- Two shafts carry the gears and belt pulley between motor and rear axle in a model tractor; 4,000 a year.
- Datum: midway between the chassis rails. Distances are for the second shaft; the first one's layout is the same, end for end.
- Ball bearings sit in the rails with their inner faces at −26.0 and +26.0 mm. The first has a 3 mm bore and the second a 2 mm bore. Both are 2.5 mm wide.
- The rails' outer faces are at ±31.3 mm.
- Each shaft carries a stack 46.0 mm long, from −25.9 to +20.1 mm. Its gears have 3 mm D bores with the flat 1.0 mm from the axis. The stack must not slide toward the 2 mm bearing.
- End float: 0.1 mm at each bearing.
- Loads at stall: 0.16 N m; 25 N of belt pull at +16.9 mm; 20 N of tooth force at −18.2 mm.
- The customer stacks the shaft by hand.

Both stacks are 46 mm long, so one shaft serves twice, turned round. It is 58 mm long, in cold-drawn 303, ground to 2.99 mm to slip into its bearing and gears.

At the far end it steps down to 1.99 mm at +25.9 mm. That shoulder meets the small bearing's inner ring and limits the float without another spacer. A groove from +20.1 mm takes an E-clip, which the customer can fit with pliers and which closes the stack.

The groove's core is only 2.3 mm in diameter, so I check it there. The bearing reacts with up to 23.6 N, 7.15 mm away. That makes 169 N mm on 1.1 mm³, about 150 MPa against 400 MPa proof stress.

One flat runs from the 3 mm end to the shoulder. Every gear slides on from the same end, in line, and a pulley's set screw finds the flat too.

The part in FreeCAD (millimetres):

```python
"""Countershaft."""

import FreeCAD as App
import Part
from FreeCAD import Vector

LAND_X = 26.6
MF62_BORE = 2
FLANGE = 0.6
END_FLOAT = 0.1  # at each end of what turns between two bearings
SHAFT_D = 3
SHAFT_FLAT = 1
SLIP = 0.01  # off a shaft in a ball bearing
GROOVE_W = 0.65
PULLEY_X = 12.6
PULLEY_W = 7.5
RING_X = LAND_X - FLANGE - END_FLOAT  # the shoulders between the bearings in the rails
COUNTER_HALF, COUNTER_CLIP = 29, PULLEY_X + PULLEY_W


def turned(corners):
    """Revolves (radius, z) corners about z."""
    points = [Vector(r, 0, z) for r, z in corners]
    face = Part.Face(Part.makePolygon(points + points[:1]))
    return face.revolve(Vector(0, 0, 0), Vector(0, 0, 1), 360)


def shaft(steps, edge=0.2):
    """The (radius, z) corners of a turned piece, from its steps (diameter, from, to); both ends are chamfered."""
    corners = [(d / 2, z) for d, *ends in steps for z in ends]
    (r0, z0), (r1, z1) = corners[0], corners[-1]
    return [(0, z0), (r0 - edge, z0), (r0, z0 + edge), *corners[1:-1], (r1, z1 - edge), (r1 - edge, z1), (0, z1)]


JOURNAL = SHAFT_D - SLIP


def grooved(start, end, grooves, *more):
    """A 3 mm rod with grooves for DIN 6799 clips, and further steps beyond its end."""
    marks = [start, *[z + w for z in grooves for w in (0, GROOVE_W)], end]
    return shaft([*[(2.3 if k % 2 else JOURNAL, a, b) for k, (a, b) in enumerate(zip(marks, marks[1:]))], *more], edge=0.3)


COUNTERSHAFT = grooved(-COUNTER_HALF, RING_X, [COUNTER_CLIP], (MF62_BORE - SLIP, RING_X, COUNTER_HALF))

piece = turned(COUNTERSHAFT)
flat = Part.makeBox(10, 5 - SHAFT_FLAT, RING_X + COUNTER_HALF, Vector(-5, SHAFT_FLAT, -COUNTER_HALF))

result = piece.cut(flat).removeSplitter()
Part.show(result)
```
